A back-up battery for a robot's position encoders hangs on the inside of a small door, so that it can be changed without opening the connector box. The door covers an opening of 32 x 78 mm in a 4 mm lid. The lid has four M4 threads at ±17 mm across and ±47 mm along from the opening's centre. A 1 mm rubber gasket between them is squeezed to 0.85 mm. The battery holder weighs 70 g, measures 30 x 74 mm over all and has two lugs, 3 mm thick, with screw holes 33 mm either side of the centre, for M3 x 6 screws from inside. The place is splashed and dusty, and IP54 applies. The yearly number is 100.

A flat blank does this job: S235, laser cut, 50 x 110 mm with 5 mm corners. It overlaps the opening by 9 mm along the sides and 16 mm at the ends, so the gasket has a broad seat all round. The four 4.5 mm screw holes lie beyond the opening's ends, in that wider part.

The battery's screws set the thickness. An M3 x 6 passes a 3 mm lug and has 3 mm left. In a 3 mm door it fills the whole thread, six turns, and ends flush with the outside. The two threads go right through, so thread lock has to close them against splashes. The lid's four M4 threads also open into the box, and water can creep to them under the screw heads, so the door's screws need thread lock too, fresh at each battery change.

With the holder screwed to the door, both come out together when four screws are undone.

The part in build123d (millimetres):

```python
"""Battery door."""

import math
from dataclasses import dataclass, replace
from build123d import *

METRIC = {3: (0.5, 3.4, 6.5, 5.5, 2.5), 4: (0.7, 4.5, 8, 7, 3), 5: (0.8, 5.5, 10, 8.5, 4), 6: (1, 6.6, 11, 10, 5), 8: (1.25, 9, 15, 13, 6),
          10: (1.5, 11, 18, 16, 8), 12: (1.75, 13.5, 20, 18, 10), 16: (2, 17.5, 26, 24, 14), 20: (2.5, 22, 33, 30, 17)}
LEAD = 0.5  # chamfer at the mouth of each seat


@dataclass(frozen=True)
class Hole:
    """Like holes that open on the plane `at`, whose z points out of the metal."""
    at: Plane
    d: float
    depth: float
    points: tuple = ((0, 0),)
    thread: float = 0  # tapped length; d is then the thread's size
    fit: bool = False  # H7, with a lead-in
    through: bool = False
    above: float = 0  # metal that is cleared over the mouth
    fine: float = 0  # pitch of a fine thread
    ramp: float = 0  # width of a 30 degree lead-in for an O-ring

    def pitch(self):
        return self.fine or METRIC[self.d][0]

    def on(self, plane):
        return replace(self, at=Plane(plane.location * self.at.location))

    def reversed(self):
        """A through hole, seen from its other end."""
        return replace(self, at=flipped(self.at.offset(-self.depth)), points=tuple((x, -y) for x, y in self.points), above=0)

    def mouths(self):
        return [self.at.location * Pos(*p) for p in self.points]


@dataclass(frozen=True)
class Bolts:
    """A screwed joint on the plane `at`, whose z points to the heads."""
    at: Plane
    points: tuple
    size: int
    length: int
    grip: float
    sink: float = 0
    head: str = "ISO4762"

    def on(self, plane):
        return replace(self, at=Plane(plane.location * self.at.location))

    def clear(self, grip=None):
        return Hole(self.at.offset(grip or self.grip), METRIC[self.size][1], grip or self.grip, self.points, through=True, above=self.sink)

    def counterbore(self):
        return Hole(self.at.offset(self.grip + self.sink), METRIC[self.size][2], self.sink, self.points)

    def tapped(self, through=0):
        pitch = METRIC[self.size][0]
        thread = math.ceil(self.length - self.grip + 1.5 * pitch)
        return Hole(self.at, self.size, through or thread + 2 * pitch, self.points, through or thread, through=bool(through))

    def seats(self):
        return [self.at.offset(self.grip).location * Pos(*p) for p in self.points]


def grid(xs, ys):
    return tuple((x, y) for x in xs for y in ys)


def both(*values):
    return [s * v for v in values for s in (-1, 1)]


def rectangle(x0, x1, y0, y1, radius=0):
    return [(x0, y0, radius), (x1, y0, radius), (x1, y1, radius), (x0, y1, radius)]


def facing(way, x=0, y=0, z=0):
    """The plane through a point whose z is the named axis."""
    normal = {"X": Vector(1, 0, 0), "Y": Vector(0, 1, 0), "Z": Vector(0, 0, 1)}[way[1]] * (1 if way[0] == "+" else -1)
    return Plane((x, y, z), x_dir=(0, 1, 0) if way[1] == "X" else (1, 0, 0), z_dir=normal)


def flipped(plane):
    return Plane(plane.origin, x_dir=plane.x_dir, z_dir=-plane.z_dir)


GASKET_SQUEEZED = 0.85
DOOR = rectangle(-25, 25, -55, 55, 5)
DOOR_THICK = 3
DOOR_BOLTS = Bolts(Plane.XY, grid(both(17), both(47)), 4, 8, DOOR_THICK + GASKET_SQUEEZED, head="ISO7380")
BATTERY_BOLTS = Bolts(facing("-Z"), grid([0], both(33)), 3, 6, 3)


def runs(points):
    """A closed outline as (start, middle, end) runs; middle is None on a straight. A corner's third value is its radius, or its chamfer if negative."""
    ends = []
    for k, corner in enumerate(points):
        here, size = Vector(*corner[:2]), corner[2] if len(corner) > 2 else 0
        back, on = ((Vector(*points[j % len(points)][:2]) - here).normalized() for j in (k - 1, k + 1))
        half = math.radians(back.get_angle(on)) / 2
        leg = size / math.tan(half) if size > 0 else -size
        middle = here + (back + on).normalized() * size * (1 / math.sin(half) - 1) if size > 0 else None
        ends.append((here + back * leg, middle, here + on * leg))
    joined = [run for a, b in zip(ends, ends[1:] + ends[:1]) for run in (a, (a[2], None, b[0]))]
    return [run for run in joined if (run[0] - run[2]).length > 1e-6]


def outline(points, at=Plane.XY):
    return at * Face(Wire([Edge.make_three_point_arc(a, m, b) if m else Edge.make_line(a, b) for a, m, b in runs(points)]))


def prism(points, z0, z1, at=Plane.XY, mode=Mode.ADD, taper=0):
    """Extrudes an outline from z0 to z1 of a plane."""
    face = at.offset(z0) * (points if isinstance(points, Face) else outline(points))
    way = at.z_dir * math.copysign(1, z1 - z0)
    return extrude(face if face.normal_at().dot(way) > 0 else -face, abs(z1 - z0), taper=taper, mode=mode)


def half_section(profile, at):
    return outline(profile, Plane(at.origin, x_dir=at.x_dir, z_dir=-at.y_dir))


def drill(*holes):
    """Cuts holes; a thread stands at its major diameter, with the tap drill's hole below it."""
    tools = []
    for h in holes:
        r, lead = h.d / 2, h.ramp or LEAD * h.fit
        wall = [(r + lead, h.above), (r + lead, 0), (r, -lead / math.tan(math.radians(30 if h.ramp else 45)))][not h.above:] if lead else [(r, h.above)]
        if 0 < h.thread < h.depth:
            wall += [(r, -h.thread), (r := r - h.pitch() / 2, -h.thread)]
        tool = Solid.revolve(half_section([(0, h.above), *wall, (r, -h.depth), (0, -h.depth)], Plane.XY), 360, Axis.Z)
        tools += [mouth * tool for mouth in h.mouths()]
    add(tools, mode=Mode.SUBTRACT)


def plate(points, thick, *holes):
    with BuildPart() as part:
        prism(points, 0, thick)
        if holes:
            drill(*holes)
    return part.part


result = plate(DOOR, DOOR_THICK, DOOR_BOLTS.clear(DOOR_THICK), BATTERY_BOLTS.tapped(DOOR_THICK))
```
